This housing is the sliding half of a hopping robot's leg. It holds a linear motor's magnet and two guide bearings. Datum: centre of its top face, y back, z up, mm.
1. Magnet, 31.8 across, on the axis from z -3.6 to -79.8; four M3 screws from above on a 14 square.
2. Bearings, 15.875 × 40.5, at x ±41, centred at z -22.25; circlips 30.3 apart hold them.
3. A coil on the bearings' shafts runs in the magnet with 0.40 of air.
4. A bracket on top has an 8.3 centre hole.
5. Encoder: face y -21, M2.5 at x -13, z -47.6 and -68.4.
6. Thermometer: face x -24.5, screws at y ±4.5, z -70.
7. A fragile film strip slides past at y -26; guard it. With its post it fills x ±8.5, y -31.15 to -22.65.
8. A 2.5 lead needs anchoring nearby. The encoder's and thermometer's 2.0 leads pass the left arm and need guiding.
9. Springs push each bearing up with 56 N; the hip adds 5.5 N m.
10. Two a year.

What matters most is that magnet and bearings stand parallel, because only 0.40 mm of air keeps the coil free. Sintered PA12 gives the many-armed shape in one piece but leaves holes a few tenths small. The magnet's seat, 31.9 mm, and both bearing bores, 15.905 mm, are therefore milled in one set-up.

A cup with a 2.8 mm wall holds the magnet. A deck 31.5 mm deep joins it to the two bearing barrels, with tangent sides and a pocket in each arm to save weight. The barrels' ends are faced to 30.3 mm, so the circlips sit on both sides and pass the springs' 56 N into the deck.

A band 3.5 mm thick and 13 mm high loops round the film strip. It carries a clip inside, where the lead is pressed in.

The encoder's boss takes metal inserts, and the thermometer's tab takes small self-tapping screws. An 8 mm pilot on top centres the bracket.

The part in CadQuery (millimetres):

```python
"""Body housing."""

import math
import cadquery as cq

M3_CLEAR = 3.4
SMALL_TAPPER_PILOT = 1.7
INSERT_WALL = 0.5
LEAD_IN, BREAK = 0.5, 0.3
MAGNET_D, MAGNET_L = 31.8, 76.2
MAGNET_SCREWS = [(x, y) for x in (-7, 7) for y in (-7, 7)]
SHAFT_X = 41
BUSH_D = 15.875
BUSH_SEAT = BUSH_D + 0.03  # both are bored in one set-up, so that the shafts share the side load
CIRCLIP_SPAN, CIRCLIP_SEAT_D = 30.3, 23  # the bearing's grooves are 32.3 mm (1.272 in) over their outer flanks, less two grooves 1 mm wide
LEAD_THROAT = 1.9
CUP_D, CUP_L, CUP_LID, CUP_PLAY = 37.5, 68.5, 3.6, 0.1
CUP_BLEND, CUP_PANEL, CUP_PANEL_Y, CUP_PANEL_R = 3, (26, 26), -19.5, 8
CUP_PILOT_D = 8
PILOT_H = 1.6
DECK_TOP, DECK_H, DECK_R, BARREL_R, DECK_WALL = -6.5, 31.5, 20.5, 11, 3
DECK_POCKET = (21, 30.5)
BARREL_WINDOW = (16, 6)
GUARD_BOTTOM, GUARD_H, GUARD_T = -37, 13, 3.5
GUARD_ROOT, GUARD_FRONT, GUARD_BLEND = (33, -11), (13, -37), 4
LEAD_CLIP_AT, LEAD_CLIP_D, LEAD_CLIP_TURN = (15.5, -24), 5.5, 143  # inside the band
ENCODER_Z = -58
ENCODER_SEAT_Y = -21
ENCODER_SCREW_X = -13
ENCODER_SCREW_PITCH = 20.8
EYE_AT, EYE_T, EYE_HOLE, EYE_SLIT = (-31, -20, -44.5), 3.5, (10, 6), 1.6
EYE_WALL, EYE_TURN = 2, 32
THERMO_X = -24.5
THERMO_Z = -70
THERMO_W = 15
THERMO_SCREW_Y = 4.5
HIP_CABLE = 2.5
DECK_MIDDLE = DECK_TOP - DECK_H / 2
CIRCLIP_SUNK = (DECK_H - CIRCLIP_SPAN) / 2
ENCODER_SCREWS = [ENCODER_Z - ENCODER_SCREW_PITCH / 2, ENCODER_Z + ENCODER_SCREW_PITCH / 2]


def lozenge(middle_r, end_r, z=0):
    """Plan of the deck: a circle round the magnet, joined by tangent lines to one round each bearing."""
    lean = math.asin((middle_r - end_r) / SHAFT_X)
    s, c = math.sin(lean), math.cos(lean)
    return (
        cq.Workplane("XY", origin=(0, 0, z))
        .moveTo(middle_r * s, middle_r * c)
        .lineTo(SHAFT_X + end_r * s, end_r * c)
        .threePointArc((SHAFT_X + end_r, 0), (SHAFT_X + end_r * s, -end_r * c))
        .lineTo(middle_r * s, -middle_r * c)
        .threePointArc((0, -middle_r), (-middle_r * s, -middle_r * c))
        .lineTo(-SHAFT_X - end_r * s, -end_r * c)
        .threePointArc((-SHAFT_X - end_r, 0), (-SHAFT_X - end_r * s, end_r * c))
        .lineTo(-middle_r * s, middle_r * c)
        .threePointArc((0, middle_r), (middle_r * s, middle_r * c))
        .close()
    )


def lozenge_pockets(middle_r, end_r, wall, span):
    """The lightening pocket in each arm of the deck."""
    inside = lozenge(middle_r - wall, end_r - wall, DECK_TOP).extrude(-DECK_H)
    return (
        cq.Workplane("XY", origin=(0, 0, DECK_TOP))
        .pushPoints([(-sum(span) / 2, 0), (sum(span) / 2, 0)])
        .rect(span[1] - span[0], 2 * middle_r)
        .extrude(-DECK_H)
        .intersect(inside)
        .edges("|Z")
        .fillet(2)
    )


def guard_band():
    """The band round the code strip, blended into the deck at both ends."""
    (rx, ry), (fx, fy) = GUARD_ROOT, GUARD_FRONT
    inner = (
        cq.Workplane("XY")
        .polyline([(-rx + 1.3 * GUARD_T, ry), (-fx + GUARD_T / 2, fy + GUARD_T), (fx - GUARD_T / 2, fy + GUARD_T), (rx - 1.3 * GUARD_T, ry)])
        .close()
        .extrude(GUARD_H)
    )
    plan = (
        cq.Workplane("XY")
        .polyline([(-rx, ry), (-fx, fy), (fx, fy), (rx, ry)])
        .close()
        .extrude(GUARD_H)
        .edges("|Z")
        .edges("<Y")
        .fillet(6)
        .cut(inner)
        .union(lozenge(DECK_R, BARREL_R).extrude(GUARD_H))
    )
    plan = (
        plan.edges("|Z")
        .filter(lambda e: rx - GUARD_T < abs(e.Center().x) < rx and e.Center().y < ry)
        .fillet(GUARD_BLEND)
    )

    flare = lozenge(DECK_R + GUARD_BLEND, BARREL_R + GUARD_BLEND, GUARD_H - 1).val()
    deck = lozenge(DECK_R, BARREL_R, GUARD_H - 1 + GUARD_BLEND).val()
    gussets = cq.Workplane(obj=cq.Solid.makeLoft([flare, deck], True)).intersect(plan.translate((0, 0, GUARD_BLEND)))

    outline = [e for f in plan.faces("|Z").vals() for e in f.outerWire().Edges()]
    clip = cq.Workplane("XY", origin=(*LEAD_CLIP_AT, 0)).circle(LEAD_CLIP_D / 2).extrude(GUARD_H)
    throat_l = LEAD_CLIP_D / 2 + 0.1
    throat = (
        cq.Workplane("XY", origin=(*LEAD_CLIP_AT, 0))
        .transformed(rotate=(0, 0, LEAD_CLIP_TURN))
        .circle(HIP_CABLE / 2)
        .extrude(GUARD_H)
        .moveTo(throat_l / 2, 0)
        .rect(throat_l, LEAD_THROAT)
        .extrude(GUARD_H)
    )
    return (
        plan.newObject(outline)
        .chamfer(1)
        .union(gussets)
        .union(clip)  # the coil's lead is anchored here, clear of the strip's post
        .cut(throat)
    )


def cup_blend():
    """The fillet between cup and deck, which runs out at the deck's edge."""
    flat = lozenge(DECK_R - 1, BARREL_R - 1).extrude(CUP_BLEND)
    r = CUP_D / 2 + CUP_BLEND
    mid = CUP_BLEND * math.sqrt(0.5)
    return (
        cq.Workplane("XZ")
        .moveTo(0, 0)
        .lineTo(r, 0)
        .threePointArc((r - mid, CUP_BLEND - mid), (CUP_D / 2, CUP_BLEND))
        .lineTo(0, CUP_BLEND)
        .close()
        .revolve(360, (0, 0), (0, 1))
        .intersect(flat)
    )


def cable_eye():
    """Eye for the encoder's cable."""
    at = cq.Workplane("XY", origin=EYE_AT).transformed(rotate=(0, 0, EYE_TURN)).center(-EYE_HOLE[1] / 2, 0)
    length = math.hypot(*EYE_AT[:2])
    arm = (
        at.moveTo(length / 2 - EYE_WALL, 0)
        .rect(length, EYE_HOLE[1] + 2 * EYE_WALL)
        .extrude(EYE_T)
        .edges("|Z")
        .fillet(EYE_WALL)
    )
    hole = at.moveTo(EYE_HOLE[0] / 2, 0).rect(*EYE_HOLE).extrude(EYE_T).edges("|Z").fillet(1)
    slit = at.moveTo(EYE_HOLE[0] - EYE_WALL, -EYE_HOLE[1] / 2).rect(EYE_SLIT, EYE_HOLE[1]).extrude(EYE_T)
    return arm.cut(hole).cut(slit)  # the slit takes the lead with its plugs on


# deck and cup
housing = (
    lozenge(DECK_R, BARREL_R, DECK_TOP)
    .extrude(-DECK_H)
    .faces("|Z")
    .edges()
    .fillet(1)
    .union(cq.Workplane("XY").circle(CUP_D / 2).extrude(-CUP_L))
    .faces(">Z")
    .edges()
    .fillet(2)
    .union(cq.Workplane("XY").circle(CUP_PILOT_D / 2).extrude(PILOT_H))
    .faces(">Z")
    .edges()
    .chamfer(LEAD_IN)
    .union(cup_blend().translate((0, 0, DECK_TOP)))
    .union(guard_band().translate((0, 0, GUARD_BOTTOM)))
)

# raised panel behind the strip
panel = (
    cq.Workplane("XZ", origin=(0, CUP_PANEL_Y, 0))
    .moveTo(0, -CUP_L + CUP_PANEL[1] / 2)
    .rect(*CUP_PANEL)
    .extrude(CUP_PANEL_Y / 2)
    .edges("|Y")
    .edges("<Z")
    .fillet(CUP_PANEL_R)
)
# encoder's boss
boss = (
    cq.Workplane("XZ", origin=(0, ENCODER_SEAT_Y, 0))
    .moveTo(ENCODER_SCREW_X, ENCODER_Z)
    .slot2D(ENCODER_SCREW_PITCH + 8, 8, 90)
    .extrude(-13)
)
# thermometer's tab
tab = (
    cq.Workplane("YZ", origin=(THERMO_X, 0, 0))
    .moveTo(0, THERMO_Z + 2)
    .rect(THERMO_W, 12)
    .extrude(11)
    .edges("|X")
    .fillet(2)
)
housing = housing.union(panel).union(boss).union(cable_eye()).union(tab)

# magnet's bore, its lead-in and its screws
housing = (
    housing.cut(cq.Workplane("XY", origin=(0, 0, -CUP_LID)).circle((MAGNET_D + CUP_PLAY) / 2).extrude(-MAGNET_L))
    .cut(
        cq.Workplane(
            obj=cq.Solid.makeCone(
                (MAGNET_D + CUP_PLAY) / 2 + LEAD_IN,
                MAGNET_D / 2 - LEAD_IN,
                2 * LEAD_IN + CUP_PLAY / 2,
                cq.Vector(0, 0, -CUP_L),
                cq.Vector(0, 0, 1),
            )
        )
    )
    .cut(cq.Workplane("XY").pushPoints(MAGNET_SCREWS).circle(M3_CLEAR / 2).extrude(-CUP_LID))
    .cut(lozenge_pockets(DECK_R, BARREL_R, DECK_WALL, DECK_POCKET))
)

# bearings
shafts = [(-SHAFT_X, 0), (SHAFT_X, 0)]
housing = housing.cut(cq.Workplane("XY", origin=(0, 0, DECK_TOP)).pushPoints(shafts).circle(BUSH_SEAT / 2).extrude(-DECK_H))
for z in (DECK_TOP - DECK_H, DECK_TOP):  # seats for the circlips
    housing = housing.cut(
        cq.Workplane("XY", origin=(0, 0, z)).pushPoints(shafts).circle(CIRCLIP_SEAT_D / 2).extrude(CIRCLIP_SUNK, both=True)
    )
housing = (
    housing.edges("%CIRCLE")
    .filter(lambda e: abs(e.radius() - BUSH_SEAT / 2) < 0.01 and abs(e.Center().z - (DECK_TOP - CIRCLIP_SUNK)) < 0.01)
    .chamfer(BREAK)
)
for x, out in [(s * SHAFT_X, way) for s in (-1, 1) for way in ((0, -1, 0), (0, 1, 0), (s, 0, 0))]:  # windows in the barrels
    window = (
        cq.Workplane(cq.Plane(origin=(x, 0, DECK_MIDDLE), xDir=(0, 0, 1), normal=out))
        .slot2D(*BARREL_WINDOW)
        .extrude(BARREL_R + 2)
    )
    housing = housing.cut(window)

# cable window of the left pocket
cable_window = (
    cq.Workplane("XZ")
    .moveTo(-sum(DECK_POCKET) / 2, GUARD_BOTTOM + GUARD_H + 5.5)
    .rect(8, 9)
    .extrude(DECK_R)
    .edges("|Y")
    .fillet(2)
)
encoder_holes = (
    cq.Workplane("XZ", origin=(0, ENCODER_SEAT_Y, 0))
    .pushPoints([(ENCODER_SCREW_X, z) for z in ENCODER_SCREWS])
    .circle(2.5 / 2 + INSERT_WALL)
    .extrude(-5.5)
)
thermo_holes = (
    cq.Workplane("YZ", origin=(THERMO_X, 0, 0))
    .pushPoints([(-THERMO_SCREW_Y, THERMO_Z), (THERMO_SCREW_Y, THERMO_Z)])
    .circle(SMALL_TAPPER_PILOT / 2)
    .extrude(6.2)
)

result = housing.cut(cable_window).cut(encoder_holes).cut(thermo_holes)
```
